The visible top half of a palm-sized, phone-driven toy tank; camera lift, aerial, lenses and grilles are fixed to it. 100,000 a year. Millimetres: x rearward from midway between the axles, y right, z up from the floor.
- Chassis joint: a plane through x 40, z 18.5, rising 0.075 per mm rearward. Two 2 mm tapping screws from below, seats at (-48.7, 0, 28) and (54.6, 0, 19.8).
- Lift: four such screws, seats at z 36, at x, y = (16.5, ±10.4), (31, -10.4), (33, 12.3). Its arms and plates, 14.4 wide, need a way up between x -20 and 22.
- Folded camera head: 41.4 wide, flat underside at z 42.6 that turns up at 38° behind x 11.4. Two pivot bearings, 17.6 wide over both, hang from it to z 41.65 at x -6.2. Its lead, eight 0.5 mm wires, is clipped under the slot's floor at x -6 to -3.6, y 1.7.
- Aerial: M4 stud at (42, 24, 35), leaning back 15°, with a thin nut 7 across flats, out of a spanner's reach.
- Axles: 2 mm, at x ±40, z 18.5. Round each front one the chassis stands up in a round-topped tongue of 6.5 radius.
- Headlamp LEDs: 3 mm, at (-52.3, ±19.5, 27.5).
- Side covers: 1.5 mm pegs at x -10 and 4, z 21.
- Cabin glazing: 1.1 thick, cemented round the walls of the hump behind the head.
- Must survive 0.7 m falls.

One piece has to look finished outside and carry the lift, aerial and lamps inside, so it is injection moulded in ABS, which is tough enough for a toy that gets dropped.

The general wall is 1.6 mm and the flanks lean by 1° for draft. The nose bulges, so its wall varies from 1.3 to 2.4 mm, which lets the core draw straight out. The deck lies at z 42.3, 0.3 under the folded head. A groove across it, down to z 39.8, takes the head's bearings. The slot is 14.8 wide, 0.2 clear of the lift on each side.

Screw bosses are cored with 1.6 mm pilots. The aerial leans but the mould opens upright, so its hole is an upright slot of 5.15 x 4.1 mm. The stud clamps 3.4 mm of wall, and a pocket underneath keeps the nut from turning. Each axle notch is open at the joint, so the shell drops over axles that are already fitted. Shallow pockets in nose and tail take lenses and grilles, which are cemented in. These pockets, the nose's bulge and the holes for pegs and lamps lie across the mould's opening, so it needs four slides: at the nose, the tail and each flank.

The part in build123d (millimetres):

```python
"""Upper shell."""

import functools
import math
from build123d import *

DRAFT = 0.7
WALL = 1.6  # shell and chassis
PILOT = 1.6
BOSS = 4.2
AXLE = 2.0
PEG = 1.5
AXLE_X = 40
AXLE_Z = 18.5
COLLAR_R, COLLAR_Y = 6, 30.6
BODY_HALF = 29.8
SEAM_SLOPE = 0.075  # the seam rises to the rear through the drive axle
SIDE_LEAN = 0.0006  # 1 degree of draft on the flanks
BODY_STATIONS = [(0, 0), (5, 0.01), (10, 0.04), (15, 0.09), (19.5, 0.16), (23.2, 0.25), (26.1, 0.38), (28.1, 0.56), (29.3, 0.77), (BODY_HALF, 1)]
NOSE_SEAM, TAIL_SEAM = (-58.9, 11, -53.5, 11.5), (59.3, 20, 53.3, 19.5)
SHELL_ROWS = [(-58, 6, -52.7, 6), NOSE_SEAM, (-59.9, 19, -54.3, 18), (-59.6, 25, -53.6, 23), (-57.7, 30.4, -51.6, 26.6), (-54, 34.8, -48.2, 29.2),
              (-48.3, 38, -43.4, 31), (-40, 40.3, -36.5, 32.4), (-27, 42.1, -26, 33.6), (-10, 42.9, -10, 34.4), (8, 42.6, 8, 34.3), (24, 41, 23, 33),
              (36, 38.9, 34, 31.2), (45, 36.2, 42, 29.2), (52, 32, 47.5, 26.6), (57, 26.5, 51.3, 23.4), TAIL_SEAM, (60, 14, 54.2, 14)]
NOSE_FILL = [(-1.35, -1.25), (-0.35, -0.35), (0.75, 0.55), (0.6, 0.3), (0.2, 0.2), (0.1, 0.1)]  # on the wall, row by row, in the middle and at the flank
PLATEAU_STATIONS = [(0, 0, 0), (4.4, 0.02, 0.01), (8.7, 0.08, 0.03), (12.5, 0.18, 0.08), (15.8, 0.32, 0.15), (18.3, 0.48, 0.27), (20, 0.65, 0.46), (21, 0.82, 0.72), (21.5, 1, 1)]
PLATEAU_ROWS = [(-49.8, 34.5, -28.5, 34.5), (-49.3, 37.8, -28, 36.6), (-47.9, 40.4, -27, 38.1), (-45, 42.2, -25, 39), (-39, 44, -22, 39.5), (-29, 45.7, -16, 39.7),
                (-15, 45.9, -9, 39.3), (-2, 44.6, -2, 38.3), (8, 42.8, 4, 37), (16, 40, 10, 35.2)]
DECK_Z, RAMP_X, RAMP_ANGLE = 42.3, 12.6, 36
SLOT_FRONT, SLOT_OPEN, SLOT_REAR, SLOT_HALF, SLOT_FLOOR = -21.5, -2.5, 22.8, 7.4, 36.2
GROOVE_R, GROOVE_HALF, GROOVE_Z = 3.2, 13, 43
GROOVE_LEAD = (-13, -8, 1.4)  # the slope before the groove: from x, to x, fall
PLATEAU_BLEND, HUMP_BLEND = 2, 0.8
DIMPLE_AT, DIMPLE, DIMPLE_DEEP = (-1.5, 15), 2.8, 0.2  # in the deck, one on each side
BODY_SCREWS = [(-48.7, 28), (54.6, 19.8)]  # x, and the height at which chassis and shell meet
HUMP_ROWS = [(58, 0, 54, 0), (56.8, 3.6, 53, 2.8), (52.5, 8.2, 49.5, 6.2), (45, 13.2, 43, 10.3), (35, 17.8, 34, 14.3), (23, 21.4, 23, 17.3), (6, 23.8, 6, 19.5)]
HUMP_LEVELS = [(24, 0), (56, 1)]
HUMP_DROP = 0.8
GLAZING = 1.15
HEAD_ROWS = [(-29.5, 0, -19.8, 0), (-27.7, 7, -18.5, 6.3), (-22.8, 13.3, -14.5, 11.9), (-15.5, 17.8, -8.4, 16), (-6, 20.2, 0, 18.2), (5, 20.7, 9, 18.5), (17, 20.1, 19, 17.9), (31, 18.3, 31, 16.1)]
ROOF_ROWS = [(-32, 55, 3), (-20, 57, 3), (-5, 57.9, 3.4), (10, 56.7, 3.8), (24, 53.2, 3.9), (36, 48.2, 4), (47, 40.6, 4.4), (56, 31.6, 5), (62, 24, 5.5)]  # x, z, fall over 20 across
ANTENNA_AT = (42, 24, 35)
ANTENNA_LEAN = 15
STUD = 4
STUD_GRIP = 3.4
NUT_FLATS = 7
NUT_HIGH = 2
POCKET = 0.7
TRIM_GAP = 0.1
HEADLAMP = [(27.5, 30.6), (21, 30.4), (16, 29.1), (13.4, 27), (12.3, 25.1), (26.3, 24.9)]  # a curve over the top, then the outer foot
HEADLAMP_LED = (-52.3, 19.5, 27.5)
GRILLE = [(-6.7, 14.1), (6.7, 14.1), (8.6, 26), (-8.6, 26)]
GRILLE_PEGS = [(0, 17), (0, 23)]
VENT, VENT_PEGS = [(12.3, 14.7), (23.8, 14.7), (24, 18.4), (12.7, 18.4)], [(15.5, 16.5), (21, 16.5)]
PEG_END = -55.5
REAR_LAMP = [(9, 26.3), (15, 25.8), (21, 26.6), (24.8, 28.5), (22, 30.7), (16.5, 31.1), (11.3, 29.4)]
REAR_PEG = (52, 18, 28.5)
REAR_POCKET = 0.65
POD_PEGS = [(-10, 21), (4, 21)]
REAR_LUG = (-6.2, 44.8)
LIFT_MOUNTS = [(16.5, -10.4), (31, -10.4), (16.5, 10.4), (33, 12.3)]
LIFT_MOUNT_Z = 36
MOUNT_CORED = [6.4, 10.6, 6.4, 9.2]  # the shell's bosses are cored up to its wall
LEAD_Y = 1.7
LEAD_CLIP_X = (-6, -3.6)


def seam(x):
    return AXLE_Z + SEAM_SLOPE * (x - AXLE_X)


SEAM_PLANE = Plane((AXLE_X, 0, AXLE_Z), z_dir=(-SEAM_SLOPE, 0, 1))
ANTENNA = Pos(ANTENNA_AT) * Rot(0, ANTENNA_LEAN, 0)
CUT = Mode.SUBTRACT
SIDES = (-1, 1)


def rod(a, b, d):
    way = Vector(b) - Vector(a)
    return Solid.make_cylinder(d / 2, way.length, Plane(a, z_dir=way))


def boss(root, tip, d):
    """A drafted boss or cored hole, d across at its tip."""
    way = Vector(tip) - Vector(root)
    return Solid.make_cone(d / 2 + way.length * math.tan(math.radians(DRAFT)), d / 2, way.length, Plane(root, z_dir=way))


def pilot(mouth, floor, d):
    """A cored hole for a tapping screw, d across at its mouth."""
    return boss(mouth, floor, d - 2 * math.dist(mouth, floor) * math.tan(math.radians(DRAFT)))


def block(x0, x1, y0, y1, z0, z1):
    return Solid.make_box(abs(x1 - x0), abs(y1 - y0), abs(z1 - z0), Plane((min(x0, x1), min(y0, y1), min(z0, z1))))


def inset(points, by):
    """A closed outline moved inward."""
    ring = [Vector(p) for p in points]
    hand = math.copysign(1, sum(a.cross(b).Z for a, b in zip(ring, ring[1:] + ring[:1])))
    moved = []
    for before, p, after in zip(ring[-1:] + ring[:-1], ring, ring[1:] + ring[:1]):
        m, n = (Vector(0, 0, hand).cross(way).normalized() for way in (p - before, after - p))
        moved.append(tuple(p + (m + n) * (by / (1 + m.dot(n))))[:2])
    return moved


def drafted(outline, axis, root, tip):
    """An outline at tip, drawn along y or z to root, where it is larger by the draft."""
    wider = inset(outline, -abs(tip - root) * math.tan(math.radians(DRAFT)))
    place = {"y": lambda u, v, w: (u, w, v), "z": lambda u, v, w: (u, v, w)}[axis]
    return Solid.make_loft([Wire.make_polygon([place(u, v, w) for u, v in points]) for points, w in ((wider, root), (outline, tip))], ruled=True)


def rib(u0, u1, v0, v1, root, tip, axis="z"):
    return drafted([(u0, v0), (u1, v0), (u1, v1), (u0, v1)], axis, root, tip)


def across(outline, half=40):
    """An x, z outline drawn right across the toy."""
    return Solid.extrude(Face(Wire.make_polygon([(x, -half, z) for x, z in outline])), (0, 2 * half, 0))


def chords(points):
    run = [0]
    for a, b in zip(points, points[1:]):
        run.append(run[-1] + math.dist(a[:2], b[:2]))
    return run


def square_to(line, k):
    """The direction of a line of points at its k-th point."""
    back, on = line[k] - line[max(k - 1, 0)], line[min(k + 1, len(line) - 1)] - line[k]
    return (back * on.length ** 2 + on * back.length ** 2 if back.length and on.length else back + on).normalized()


def hull(rows, stations, depth=0.0, lean=0.0):
    """A smooth body lofted across the toy, with its skin sunk by depth."""
    hand = math.copysign(1, rows[len(rows) // 2][1] - rows[0][1])
    stations = [(-s[0], *s[1:]) for s in stations[:0:-1]] + stations
    grid = [[Vector(xm + (xf - xm) * s[1], s[0], zm + (zf - zm) * s[-1]) for xm, zm, xf, zf in rows] for s in stations]
    sections = []
    for j, line in enumerate(grid):
        points = []
        for k, p in enumerate(line):
            q = p - square_to(line, k).cross(square_to([other[k] for other in grid], j)).normalized() * hand * depth
            y = p.Y - math.copysign(1, p.Y) * depth if j in (0, len(grid) - 1) else q.Y
            points.append(Vector(q.X, y * (1 - lean * (q.Z - seam(q.X))), q.Z))
        sections.append(Wire([Edge.make_spline(points, parameters=chords(rows)), Edge.make_line(points[-1], points[0])]))
    return Solid.make_loft(sections)


def plan(half, z, depth=0.0, knots=None):
    """A symmetric plan outline, open end closed by a line, moved inward by depth."""
    line = [Vector(x, -y, z) for x, y in half[:0:-1]] + [Vector(x, y, z) for x, y in half]
    hand = Vector(0, 0, math.copysign(depth, half[-1][0] - half[0][0]) * math.copysign(1, depth))
    points = [p + square_to(line, k).cross(hand) for k, p in enumerate(line)]
    run = knots or chords(half)
    return Wire([Edge.make_spline(points, parameters=[-s for s in run[:0:-1]] + run), Edge.make_line(points[-1], points[0])])


def walls(rows, levels, depth=0.0):
    """The leaning walls of head or hump."""
    return Solid.make_loft([plan([(x0 + (x1 - x0) * f, y0 + (y1 - y0) * f) for x0, y0, x1, y1 in rows], z, depth, chords(rows)) for z, f in levels], ruled=True)


@functools.cache
def roof(depth=0.0):
    """All under the crowned roof that head and hump share."""
    spine, half, sections = [Vector(x, 0, z) for x, z, _ in ROOF_ROWS], 26, []
    for k, (_, _, fall) in enumerate(ROOF_ROWS):
        x, _, z = spine[k] + square_to(spine, k).cross(Vector(0, -depth, 0))
        edge = z - fall * (half / 20) ** 2
        corners = [(x, half, edge), (x, half, 8), (x, -half, 8), (x, -half, edge)]
        sections.append(Wire([Edge.make_three_point_arc(corners[-1], (x, 0, z), corners[0]), *(Edge.make_line(a, b) for a, b in zip(corners, corners[1:]))]))
    return Solid.make_loft(sections)


def over(z, x, angle, lift=0.0):
    """All above a level z that turns into a ramp at x."""
    x, z = x - lift * math.tan(math.radians(angle / 2)), z + lift
    return across([(-45, z), (x, z), (x + 35, z + 35 * math.tan(math.radians(angle))), (-45, 75)])


def under_ramp(depth=0.0):
    slope, x = math.tan(math.radians(RAMP_ANGLE)), RAMP_X + depth / math.sin(math.radians(RAMP_ANGLE))
    return across([(x - 30, DECK_Z - 30 * slope), (70, DECK_Z - 30 * slope), (70, DECK_Z + 30 * slope), (x + 30, DECK_Z + 30 * slope)])


@functools.cache
def skin(depth=0.0):
    return hull(SHELL_ROWS, BODY_STATIONS, depth, SIDE_LEAN)


def under_antenna(depth=0.0):
    """All below the antenna's leaning seat, or below a level under it."""
    return ANTENNA * block(-12, 12, -12, 12, -15, -depth)


def nut_pocket():
    """It keeps the antenna's nut from turning."""
    x, y, z = ANTENNA_AT
    return rib(x - 5.4, x + 3.1, y - NUT_FLATS / 2 - 0.02, y + NUT_FLATS / 2 + 0.02, z - 8.5, z - 1.5) & under_antenna(STUD_GRIP)


def hump(depth=0.0):
    with BuildPart() as form:
        add(walls(HUMP_ROWS, HUMP_LEVELS, GLAZING + depth) & roof(HUMP_DROP + depth) & under_ramp(depth))
        if not depth:  # brow and rim
            fillet(form.faces().filter_by(GeomType.PLANE, reverse=True).sort_by(Axis.Z)[-1].edges(), HUMP_BLEND)
    return form.part


@functools.cache
def shell_form(depth=0.0):
    """The upper shell's outside, or the same form at a depth under it."""
    filled = [(xm + middle, zm, xf + flank, zf) for (xm, zm, xf, zf), (middle, flank) in zip(SHELL_ROWS, NOSE_FILL)] + SHELL_ROWS[len(NOSE_FILL):]
    x, y, z = ANTENNA_AT
    recess = Solid.make_loft([plan([row[:2] for row in HEAD_ROWS], level, -gap - depth) for level, gap in ((39, 0.3), (60, 0.8))], ruled=True)
    with BuildPart() as form:
        add(hull(filled, BODY_STATIONS, depth, SIDE_LEAN) if depth else skin())
        add(hull(PLATEAU_ROWS, PLATEAU_STATIONS, depth))  # plateau on the hood
        if not depth:
            fillet(max(form.edges(), key=lambda edge: edge.bounding_box().min.Z), PLATEAU_BLEND)
        add(recess & over(DECK_Z, RAMP_X, RAMP_ANGLE, -depth), mode=CUT)  # deck for the folded head
        add(hump(depth))
        if not depth:  # antenna seat
            add(boss((x, y, z - 7), (x, y, z + 2), 8.6) & under_antenna())
            add(boss((x, y, z + 6), (x, y, z - 2), 9) - under_antenna(), mode=CUT)
        add(rod((REAR_LUG[0], -GROOVE_HALF - depth, GROOVE_Z), (REAR_LUG[0], GROOVE_HALF + depth, GROOVE_Z), 2 * (GROOVE_R + depth)) - block(-20, 10, -20, 20, GROOVE_Z, 60), mode=CUT)
        x0, x1, low = GROOVE_LEAD
        add(across([(x0, DECK_Z - depth), (x1, DECK_Z - low - depth), (x1, DECK_Z + 1), (x0, DECK_Z + 1)], GROOVE_HALF + depth), mode=CUT)
        if depth:  # trough under the folded links
            add(rib(SLOT_FRONT - depth, SLOT_OPEN - WALL + depth, -SLOT_HALF - depth, SLOT_HALF + depth, 48, SLOT_FLOOR - depth), mode=CUT)
    return form.part


def link_slot():
    """The trough for the links, open below at its rear."""
    return rib(SLOT_FRONT, SLOT_REAR, -SLOT_HALF, SLOT_HALF, 56, SLOT_FLOOR - 3) - block(SLOT_FRONT - 2, SLOT_OPEN + 0.2, -10, 10, 30, SLOT_FLOOR)


def tongue(gap, y0, y1):
    """The chassis' round-topped tongue at a front axle."""
    with BuildPart() as shape:
        with BuildSketch(Plane.XZ.offset(-y0)):
            with Locations((-AXLE_X, AXLE_Z)):
                Circle(COLLAR_R + 0.5 + gap)
                Trapezoid(2 * (COLLAR_R + 0.8 + gap), 7, 87, align=(Align.CENTER, Align.MAX))
        extrude(amount=y0 - y1)
    return shape.part


def collar(x, side, keep=Keep.BOTH):
    """The low, slightly coned ring round an axle; shell and chassis each keep half of the rear one."""
    ring = Plane((x, 0, AXLE_Z), x_dir=(0, 0, 1), z_dir=(0, side, 0)) * turned([(0, BODY_HALF - 0.6), (COLLAR_R, BODY_HALF - 0.6), (COLLAR_R, COLLAR_Y - 0.15), (0.8, COLLAR_Y), (0, COLLAR_Y)])
    return ring if keep == Keep.BOTH else ring.solid().split(SEAM_PLANE, keep)


def axle_notches():
    return [tongue(0.2, side * 26, side * 33) for side in SIDES] + [rod((AXLE_X, side * 27, AXLE_Z), (AXLE_X, side * 33, AXLE_Z), AXLE + 1) for side in SIDES]


def nose_prism(name, side=1, gap=0.0):
    """The outline of a headlamp, a vent or the grille, drawn through the nose."""
    corners = [(side * y, z) for y, z in inset({"headlamp": HEADLAMP, "grille": GRILLE, "vent": VENT}[name], -gap)]
    with BuildPart() as prism:
        with BuildSketch(Plane.YZ.offset(-63)) as outline:
            if name == "headlamp":
                with BuildLine():
                    Spline(*corners[:-1])
                    Polyline(*corners[-2:], corners[0])
                make_face()
            else:
                Polygon(*corners[::side], align=None)
            fillet(outline.vertices(), gap + (0.8 if name == "grille" else 0.35))
        extrude(amount=14, dir=(1, 0, 0))
    return prism.part


def tail_prism(side, gap=0.0, start=62):
    outline = Edge.make_spline([(start, side * y, z) for y, z in inset(REAR_LAMP, -gap)], periodic=True)
    return Solid.extrude(Face(Wire([outline])), (48 - start, 0, 0))


def tail_peg(side, play=0.0):
    x, y, z = REAR_PEG
    return rod((60, side * y, z), (x - 10 * play, side * y, z), PEG + play)


def nose_holes():
    x, y, z = HEADLAMP_LED
    pegs = GRILLE_PEGS + [(side * y, z) for y, z in VENT_PEGS for side in SIDES]
    return [rod((-62, y, z), (PEG_END + 1.5, y, z), PEG + 0.1) for y, z in pegs] + [rod((-62, side * y, z), (x + 0.3, side * y, z), 3.1) for side in SIDES]


def pod_holes(side):
    return [rod((x, side * 33, z), (x, side * 27.5, z), PEG + 0.1) for x, z in POD_PEGS]


@functools.cache
def make_upper_shell():
    led_x, led_y, led_z = HEADLAMP_LED
    x, y, z = ANTENNA_AT
    bosses = [((x, 0, z), 8.2) for x, z in BODY_SCREWS] + [((x, y, LIFT_MOUNT_Z), deep) for (x, y), deep in zip(LIFT_MOUNTS, MOUNT_CORED)]
    with BuildPart() as room:
        add(shell_form(WALL))
        add([boss((x, y, z + 14), (x, y, z), BOSS + 0.2) for (x, y, z), _ in bosses], mode=CUT)  # screw bosses
        add(rib(BODY_SCREWS[1][0] + 1, 60, -0.6, 0.6, 32, seam(60) + 0.6), mode=CUT)  # web of the rear boss
        add([rib(-60, led_x, side * led_y - 2.7, side * led_y + 2.7, 38, led_z - 2.6) for side in SIDES], mode=CUT)  # lamp holders
        add(rib(x - 6.6, x + 4.8, y - 5, BODY_HALF, z + 5, z - 8) - under_antenna(STUD_GRIP + NUT_HIGH), mode=CUT)  # pad under the antenna
        add([rib(*LEAD_CLIP_X, LEAD_Y + side * 1.2, LEAD_Y + side * 2.4, SLOT_FLOOR, SLOT_FLOOR - WALL - 2.2) for side in SIDES], mode=CUT)  # clip for the head's lead
    with BuildPart() as shell:
        add(shell_form())
        split(bisect_by=SEAM_PLANE, keep=Keep.TOP)
        add([collar(AXLE_X, side, Keep.TOP) for side in SIDES])
        add(room.part, mode=CUT)
        add(link_slot(), mode=CUT)
        add(axle_notches(), mode=CUT)
        add([nose_prism(name, side, TRIM_GAP) - skin(POCKET) for name, side in (("grille", 1), ("vent", -1), ("vent", 1), ("headlamp", -1), ("headlamp", 1))], mode=CUT)
        add([tail_prism(side, TRIM_GAP) - skin(REAR_POCKET) for side in SIDES], mode=CUT)
        add(nose_holes() + [hole for side in SIDES for hole in (*pod_holes(side), tail_peg(side, 0.1))], mode=CUT)
        add(nut_pocket(), mode=CUT)
        with BuildSketch(Plane.XY.offset(z + 2)):  # the leaning stud's hole, drawn upright
            with Locations((x - STUD_GRIP / 2 * math.sin(math.radians(ANTENNA_LEAN)), y)):
                SlotOverall(STUD + 1.15, STUD + 0.1)
        extrude(amount=-7, mode=CUT)
        add([boss((DIMPLE_AT[0], side * DIMPLE_AT[1], DECK_Z + 1), (DIMPLE_AT[0], side * DIMPLE_AT[1], DECK_Z - DIMPLE_DEEP), DIMPLE) for side in SIDES], mode=CUT)
        add([pilot((x, y, z), (x, y, z + deep), PILOT) for (x, y, z), deep in bosses], mode=CUT)
    return shell.part


def turned(profile):
    with BuildPart() as piece:
        with BuildSketch(Plane.XZ):
            Polygon(*profile, align=None)
        revolve(axis=Axis.Z)
    return piece.part


result = make_upper_shell()
```
